Design the crank that drives a wire cutter's ram: throw 16, 150 rpm, two a machine, 80 a year. Z runs forward from the front wall's face.

- Front bearing: bore 85, z -50 to -14, held by a lock nut M85 × 2, 18 thick, behind it.
- Shaft seal: 95, z -12 to 0.
- Rear bearing: bore 80, z -339 to -317; it floats.
- Gearbox shaft: 55, with a 16 × 10 key, entering from behind to z -255. Its shoulder at z -340 mustn't touch.
- The ram's bush: bore 40, z 30 to 73. It sits in a block bored 44, whose back is at z 28.1. The yoke's back is at z 30.
- A sensor at z -155, its face 50 from the axis, must see the rest position, a quarter turn from the pin.

Each cut puts 53 kN on the bush, and a blade that stalls on the wire 88 kN. The drive's peak is 1580 N m. Oil reaches the pin.

The pin reaches only 16 + 20 = 36 from the axis, inside the 95 that the seal needs. Shaft and pin can therefore be turned from one 42CrMo4 bar, heat-treated, with the pin cut in offset jaws. No pressed joint has to carry the cut.

The pin's root at z 28 is the weakest place. With the load in the bush's middle, a cut bends it with 53 000 × 23.5/6260 = 200 N/mm², and a stall with 330. A fillet of 1.5 eases the corner, and the pin is induction-hardened against wear.

The gearbox shaft goes into a bore of 55, 91 deep, which ends 7 beyond it. The keyway runs out into a groove of 66, where the slotting tool's chips break off. An M8 set screw presses on the key.

The tail starts at z -339, 1 clear of the gearbox's shoulder, so the front bearing alone locates the crank. A screw on a flat, a quarter turn from the pin, is the sensor's target.

The model, in CadQuery:

```python
"""Crank."""

import cadquery as cq

PITCH = {4: 0.7, 5: 0.8, 6: 1, 8: 1.25, 10: 1.5, 12: 1.75, 16: 2, 20: 2.5, 24: 3}
CORE = {4: 3.3, 5: 4.2, 6: 5, 8: 6.8, 10: 8.5, 12: 10.2, 16: 14, 20: 17.5, 24: 21}
SINK = {4: 8, 5: 10, 6: 11, 8: 15, 10: 18, 12: 20, 16: 26, 20: 33}
PLAY = 0.05  # on the diameter, between the pin and its bush
END_ROOM = 1  # before and behind each floating bearing, and at a shoulder that must not bear
TIGHT = 0.015
RELIEF_W, RELIEF, RELIEF_ROOT = 3, 1.6, 0.6  # at ground shoulders: width, what comes off the diameter, and the radius in its corners
ROOT = 0.5
CRANK_BEARING = (85, 150, 36)  # 22217
TAIL_BEARING = (80, 125, 22)
WALL_T = 50
WALL_GAP = 260
REAR_IN = -WALL_T - WALL_GAP
REAR_OUT = REAR_IN - WALL_T
CRANK_LEAD = 2
THROW = 16
PIN_D = 40
DISC_D = 95
PIN_ROOT, KEYWAY_RUN_OUT = 1.5, (66, 8)  # fillet under the pin; chip room behind the keyway
YOKE_Z = (30, 60, 75)
REDUCER_SHAFT = 55
REDUCER_COLLAR = 20
REDUCER_REACH = 105
REDUCER_KEY = (16, 4)
CRANK_TAIL = REAR_OUT + REDUCER_COLLAR + END_ROOM  # clear of the gearbox's shoulder: the front bearing alone locates the crank
TAIL_Z, CRANK_SET_SCREW = (CRANK_TAIL, CRANK_TAIL + TAIL_BEARING[2]), (0, REAR_OUT + 75)
SENSOR_Z = -155
FLAG_SEAT = 40  # of the screw on the crank whose head the sensor sees

REDUCER_KEYWAY = REDUCER_SHAFT / 2 + REDUCER_KEY[1] + 0.3

CRANK_NUT_H, CRANK_D, CRANK_FACE, PIN_END = 18, CRANK_BEARING[0] - 3, YOKE_Z[0] - 2, YOKE_Z[2] - 1
KEYWAY_END = REAR_OUT + REDUCER_REACH - 4
CRANK_BORE_END = KEYWAY_END + KEYWAY_RUN_OUT[1] + 3

# Radii and shoulders of the turned body
EDGE = 0.5
BORE_R = REDUCER_SHAFT / 2
TAIL_R = (TAIL_BEARING[0] + TIGHT) / 2
TAIL_RELIEF_R = (TAIL_BEARING[0] - RELIEF) / 2
BODY_R = CRANK_D / 2
THREAD_R = CRANK_BEARING[0] / 2
THREAD_RELIEF_R = (CRANK_BEARING[0] - 1.6 * CRANK_LEAD) / 2
SEAT_R = (CRANK_BEARING[0] + TIGHT) / 2
SEAT_RELIEF_R = (CRANK_BEARING[0] - RELIEF) / 2
DISC_R = DISC_D / 2
THREAD_START = -WALL_T - CRANK_NUT_H - 2
THREAD_END = 1 - WALL_T
THREAD_RELIEF_Z = THREAD_END - 2 * CRANK_LEAD
SHOULDER = CRANK_BEARING[2] - WALL_T

profile = [
    (BORE_R + EDGE, TAIL_Z[0]),
    # tail bearing's seat and its relief
    (TAIL_R - EDGE, TAIL_Z[0]),
    (TAIL_R, TAIL_Z[0] + EDGE),
    (TAIL_R, TAIL_Z[1] - RELIEF_W),
    (TAIL_RELIEF_R, TAIL_Z[1] - RELIEF_W),
    (TAIL_RELIEF_R, TAIL_Z[1]),
    # body
    (BODY_R - EDGE, TAIL_Z[1]),
    (BODY_R, TAIL_Z[1] + EDGE),
    (BODY_R, THREAD_START),
    # thread and its relief
    (THREAD_R - EDGE, THREAD_START),
    (THREAD_R, THREAD_START + EDGE),
    (THREAD_R, THREAD_RELIEF_Z - EDGE),
    (THREAD_R - EDGE, THREAD_RELIEF_Z),
    (THREAD_RELIEF_R, THREAD_RELIEF_Z),
    (THREAD_RELIEF_R, THREAD_END),
    # front bearing's seat and its relief
    (SEAT_R - EDGE, THREAD_END),
    (SEAT_R, THREAD_END + EDGE),
    (SEAT_R, SHOULDER - RELIEF_W),
    (SEAT_RELIEF_R, SHOULDER - RELIEF_W),
    (SEAT_RELIEF_R, SHOULDER),
    # disc
    (DISC_R - EDGE, SHOULDER),
    (DISC_R, SHOULDER + EDGE),
    (DISC_R, CRANK_FACE - EDGE),
    (DISC_R - EDGE, CRANK_FACE),
    (0, CRANK_FACE),
    # bore
    (0, CRANK_BORE_END),
    (BORE_R, CRANK_BORE_END),
    (BORE_R, TAIL_Z[0] + EDGE),
]


def in_relief(edge):
    """Whether an edge is a corner at the bottom of a relief."""
    return edge.geomType() == "CIRCLE" and any(
        abs(edge.radius() - r) < 1e-4 for r in (TAIL_RELIEF_R, THREAD_RELIEF_R, SEAT_RELIEF_R)
    )


crank = (
    cq.Workplane("XZ")
    .polyline(profile)
    .close()
    .revolve(360, (0, 0), (0, 1))
    .edges()
    .filter(in_relief)
    .fillet(RELIEF_ROOT)
)

# Crank pin
pin = (
    cq.Workplane("XY", origin=(THROW, 0, CRANK_FACE))
    .circle(PIN_D / 2 - PLAY / 2)
    .extrude(PIN_END - CRANK_FACE)
)
crank = (
    crank.union(pin)
    .edges(cq.selectors.NearestToPointSelector((THROW, 0, CRANK_FACE)))
    .fillet(PIN_ROOT)
    .faces(">Z")
    .edges()
    .chamfer(1.5)
)

# Keyway for the keyed hub 55, DIN 6885, and its run-out
run_out = (
    cq.Workplane("XY", origin=(0, 0, KEYWAY_END))
    .circle(KEYWAY_RUN_OUT[0] / 2)
    .extrude(KEYWAY_RUN_OUT[1])
)
keyway = (
    cq.Workplane("XY", origin=(REDUCER_KEYWAY / 2, 0, TAIL_Z[0]))
    .rect(REDUCER_KEYWAY, REDUCER_KEY[0])
    .extrude(KEYWAY_END - TAIL_Z[0])
    .edges("|Z")
    .fillet(ROOT)
)
crank = crank.cut(run_out).cut(keyway)

# Set screw's hole over the key
set_screw = (
    cq.Workplane("YZ")
    .center(*CRANK_SET_SCREW)
    .circle(8 / 2)
    .extrude(CRANK_D / 2)
)
crank = crank.cut(set_screw)

# Seat and blind thread of the sensor's screw, drilled three pitches deeper
flag = cq.Workplane("XZ", origin=(0, -FLAG_SEAT, SENSOR_Z))
crank = (
    crank.cut(flag.circle(SINK[8] / 2).extrude(CRANK_D))
    .cut(flag.circle(CORE[8] / 2).extrude(-(22 + 3 * PITCH[8])))
    .cut(flag.circle(8 / 2).extrude(-22))
)

result = crank
```
